A foot-mounted geared motor of about 150 kg drives the hoist shaft of a lifting tower by chain and needs a seat. Take y from the shaft and x from the tower's middle. Two cross members have facing sides at y = 291.8 and 847.5, and the seat lies between them, level with their tops. The motor's axis runs along x at y = 575.4, 200 mm above the seat. Its 18 mm foot holes lie 188 mm to each side of the axis, at x = 308 and 496. To tension the chain it must slide 2 mm toward the shaft and 18 mm away. The chain's upper run, at x = 695, pulls it toward the shaft with 20 kN, sloping 7° down. Two jack screws, in blocks welded onto the seat, hold it against this pull and keep it from slewing. Fifty are needed a year.

The pull acts at the top of the motor's sprocket, whose pitch radius is 66 mm, and so 266 mm above the seat. It tips the motor with 5.3 kN m. Over the 556 mm between the members this is 9.5 kN up at one edge and down at the other, plus the motor's weight and the 2.4 kN with which the sloping chain pulls down.

A flat plate 320 mm wide and 19.05 mm thick carries that. At the bolt row farther from its edge the moment is about 1.09 kN m, and the section less its two slots sees 63 MPa. A 12.7 mm plate would also hold, but would bend 3.4 times as much and let the chain slacken under load.

I laser-cut it from S235, with square corners and edges that weld straight to both members. Four slots for M16 bolts, with 20 mm between their end centres, lie along the chain's pull. Their middles sit 8 mm beyond the motor's nominal place, which gives the uneven travel of 2 and 18 mm.

CAD program (FreeCAD, mm):

```python
"""Hoist plate. The origin is the middle of its underside, at x = 402 from the tower's middle and y = 569.7 from the shaft."""

import math
import FreeCAD as App
import Part
from FreeCAD import Vector

IN = 25.4  # bar, tube and plate are stocked in inch sizes
T19 = 19.05
LIGHT = 2 * IN
HEAVY = 4 * IN
POST = 4.75 * IN
POST_Y = 838
OUT_Y = POST_Y + POST / 2
FASCIA_Z = 1995
TOP_BEAM = 5 * IN
CROSS_Y = 241
CROSS_OUT = CROSS_Y + HEAVY / 2
CHAIN_100H = (31.75, 19.05, 18.9, 4.8, 30.0, 9.54, 44.0, 18.0)
KEY_12 = (12, 8, 5, 3.3)
KEY_18 = (18, 11, 7, 4.4)
MOTOR_SLOT, MOTOR_SHIFT = 20, 8  # a geared motor slides 2 in and 18 out to tension its chain
CYCLO_4, CYCLO_6 = (235, 150, 40, 52, KEY_12, 35, 1.5, 14), (340, 200, 65, 90, KEY_18, 59, 1.3, 18)
CYCLO_BOLTS = 130
CYCLO_ROWS = (120, 250)
HOIST_Z = 2211
PRIMARY_TEETH = (21, 13)
PRIMARY_LINKS = 54
HOIST_NOSE = 670
HOIST_PLATE_TOP, HOIST_PLATE_W = FASCIA_Z + TOP_BEAM, 320
CLEAR = {4: 4.5, 5: 5.5, 6: 6.6, 8: 9, 10: 11, 12: 13.5, 16: 17.5, 20: 20.5, 24: 26}


def plate(w, h, t, holes, d, slot):
    """A rectangular plate that lies on z = 0; its holes are drawn out along y."""
    flat = Part.makeBox(w, h, t, Vector(-w / 2, -h / 2, 0))
    r, s = d / 2, slot / 2
    cutters = []
    for x, y in holes:
        a, b = Vector(x + r, y - s, 0), Vector(x + r, y + s, 0)
        c, e = Vector(x - r, y + s, 0), Vector(x - r, y - s, 0)
        outline = Part.Wire([
            Part.LineSegment(a, b).toShape(),
            Part.Arc(b, Vector(x, y + s + r, 0), c).toShape(),
            Part.LineSegment(c, e).toShape(),
            Part.Arc(e, Vector(x, y - s - r, 0), a).toShape(),
        ])
        cutters.append(Part.Face(outline).extrude(Vector(0, 0, t)))
    return flat.cut(cutters)


def pitch_radius(chain, teeth):
    return chain[0] / 2 / math.sin(math.pi / teeth)


def spans(chain, wheels):
    """For each wheel: the angle at which the chain leaves it, the pitches to the next wheel, and those round that wheel."""
    leave, runs = [], []
    for (y0, z0, n0), (y1, z1, n1) in zip(wheels, wheels[1:] + wheels[:1]):
        apart, step = math.hypot(y1 - y0, z1 - z0), pitch_radius(chain, n0) - pitch_radius(chain, n1)
        leave.append(math.degrees(math.atan2(z1 - z0, y1 - y0) + math.acos(step / apart)))
        runs.append(math.sqrt(apart ** 2 - step ** 2) / chain[0])
    wraps = [(a - b) % 360 * wheel[2] / 360 for a, b, wheel in zip(leave, leave[1:] + leave[:1], wheels[1:] + wheels[:1])]
    return list(zip(leave, runs, wraps))


def taut(chain, links, wheels_at, near, far):
    """The wheels, with the movable one set so that a chain of so many links is taut."""
    for _ in range(40):
        middle = (near + far) / 2
        if sum(run + wrap for _, run, wrap in spans(chain, wheels_at(middle))) < links:
            near = middle
        else:
            far = middle
    return wheels_at(near)


HOIST_MOTOR_Z = HOIST_PLATE_TOP + CYCLO_6[1]
PRIMARY_LOOP = taut(CHAIN_100H, PRIMARY_LINKS, lambda y: [(0, HOIST_Z, PRIMARY_TEETH[0]), (y, HOIST_MOTOR_Z, PRIMARY_TEETH[1])], 400, 700)
HOIST_MOTOR_Y = PRIMARY_LOOP[1][0]


def cyclo_bolts(size):
    """Foot bolts of a cycloidal reducer: across its axis, and back from its nose."""
    k = size[0] / CYCLO_4[0]
    return [(side * round(CYCLO_BOLTS * k), round(row * k)) for row in CYCLO_ROWS for side in (-1, 1)]


HOIST_PLATE_L = OUT_Y - LIGHT - CROSS_OUT
HOIST_PLATE_AT = (HOIST_NOSE - sum(row for _, row in cyclo_bolts(CYCLO_6)) / 4, CROSS_OUT + HOIST_PLATE_L / 2)

bolts = [(HOIST_NOSE - row - HOIST_PLATE_AT[0], HOIST_MOTOR_Y + MOTOR_SHIFT + side - HOIST_PLATE_AT[1]) for side, row in cyclo_bolts(CYCLO_6)]

result = plate(HOIST_PLATE_W, HOIST_PLATE_L, T19, bolts, CLEAR[16], MOTOR_SLOT)
Part.show(result)
```
